Round each end of a driverless vehicle runs a slot that a safety scanner looks through, and this part closes the slot's floor, with its top 152 mm above the ground. From the vehicle's centre, the steel skirt's inner face lies at x = 528.5 and y = ±298.5 mm with 48.5 mm corners and begins at x = 358.5, while the chassis walls' outer faces lie at x = 445 and y = ±215. A scanner body, 92 mm square and turned by 45°, passes through at (455, -227) and must lift out upward; at the other front corner a light plastic filler rests on the part. It carries only dust and the odd hand, and 200 are needed a year.

A flat U of 1.5 mm steel sheet, cut by laser, fills the step in one piece. It is steel because it is welded to the steel skirt, and the two then go on as one cover.

The outer edge follows the skirt's inner face. The inner edge stays 0.3 mm off the chassis walls, which leaves legs 83.2 mm wide. The scanner's opening is 93 mm square with 12 mm corners, so the scanner has 0.5 mm on each side and can be lifted out without touching the skirt. One corner of that opening comes within 10.7 mm of the outer edge. That strip is enough to keep the U in one piece, and the weld to the skirt supports it. Nothing stands above the top face, so the scanner's view stays clear.

The model, in CadQuery:

```python
"""End ledge. The floor of the scanner slot round one end."""

import cadquery as cq

HALF_L, HALF_W, CORNER_R = 530, 300, 50
SKIN = 1.5
SEAM = 1.0
IN_L, IN_W, IN_R = HALF_L - SKIN, HALF_W - SKIN, CORNER_R - SKIN
LEDGE_Z = 152
END_SEAM = 358
CASTER_DECK_T = 8
CORE_X = 445
CORE_Y = 215
CASTER_H = 100
CASTER_DECK_TOP = CASTER_H + CASTER_DECK_T
SCANNER = (455, -227)
SCANNER_W = 92

x0 = END_SEAM + SEAM / 2

core = cq.Workplane("XY").box(
    CORE_X + 0.3, 2 * (CORE_Y + 0.3), LEDGE_Z, centered=(False, True, False)
)

scanner = (
    cq.Workplane("XY", origin=(*SCANNER, CASTER_DECK_TOP))
    .transformed(rotate=(0, 0, 45))
    .rect(SCANNER_W + 1, SCANNER_W + 1)
    .extrude(LEDGE_Z)
    .edges("|Z")
    .fillet(12)
)

ledge = (
    cq.Workplane("XY", origin=(x0, 0, LEDGE_Z - SKIN))
    .box(IN_L - x0, 2 * IN_W, SKIN, centered=(False, True, False))
    .edges("|Z and >X")
    .fillet(IN_R)
    .cut(core)
    .cut(scanner)
)

result = ledge
```
